Four uprights carry a robot arm above its cabinet, standing on a rectangle of 175 x 180 mm between two level 10 mm steel plates that are 735 mm apart. When the arm's base joint reaches its peak of 433 N m, each upright is pushed sideways at its top with about 860 N, and a stretched arm adds some 1,300 N along it. Its outer face takes M4 screws from the cabinet's sheet wall and shelf at 30, 447 and 705 mm above the lower end, and the face beside it carries a flat equipment panel; 800 are needed a year.

Square tube suits an upright with flat things on two faces: the sheet wall and the panel both lie against it without brackets. I take 40 x 40 x 4 mm S235, sawn to 735 mm and welded to both plates.

Held at both ends, it bends most at the plates: 860 N x 735/2 = 316 N m. The push runs along the tube's diagonal, where the rounded corner lies 25 mm out: 316,000 x 25/111,000 = 71 MPa, under a third of the yield stress, even without help from the panel. The load along it adds 1,300/535 = 2 MPa.

The 4 mm wall also holds the three M4 threads, with between five and six turns each, so no nuts have to be put inside a closed tube. They are the only machining. Both ends stay as sawn.

CAD program (FreeCAD, mm):

```python
"""Tower post. z is the height above the floor, so its lower end lies at 327; its outer face looks toward +x."""

import FreeCAD as App
import Part
from FreeCAD import Vector

DECK_Z = 317
ARM_Z = 1092
TUBE = 40
TUBE_WALL = 4
FRAME_PLATE = 10
ARM_PLATE_T = 20
HEAD_Z = ARM_Z - ARM_PLATE_T - FRAME_PLATE
WALL_SCREW_Z, SHELF_SCREW_Z = (357, 1032), 774


def rounded_bar(width, radius, z, height):
    """A square bar about the z axis, with its upright edges rounded."""
    bar = Part.makeBox(width, width, height, Vector(-width / 2, -width / 2, z))
    upright = [e for e in bar.Edges if e.BoundBox.ZLength > height / 2]
    return bar.makeFillet(radius, upright)


def drilled(shape, places, d, depth):
    """Holes through the wall that looks toward +x, 1 mm clear of it on both sides."""
    holes = [Part.makeCylinder(d / 2, depth + 2, at - Vector(depth + 1, 0, 0), Vector(1, 0, 0)) for at in places]
    return shape.cut(holes)


z0 = DECK_Z + FRAME_PLATE
post = rounded_bar(TUBE, 2 * TUBE_WALL, z0, HEAD_Z - z0)
post = post.cut(rounded_bar(TUBE - 2 * TUBE_WALL, TUBE_WALL, z0, HEAD_Z - z0))
post = drilled(post, [Vector(TUBE / 2, 0, z) for z in (*WALL_SCREW_Z, SHELF_SCREW_Z)], 4, TUBE_WALL)

result = post
Part.show(result)
```
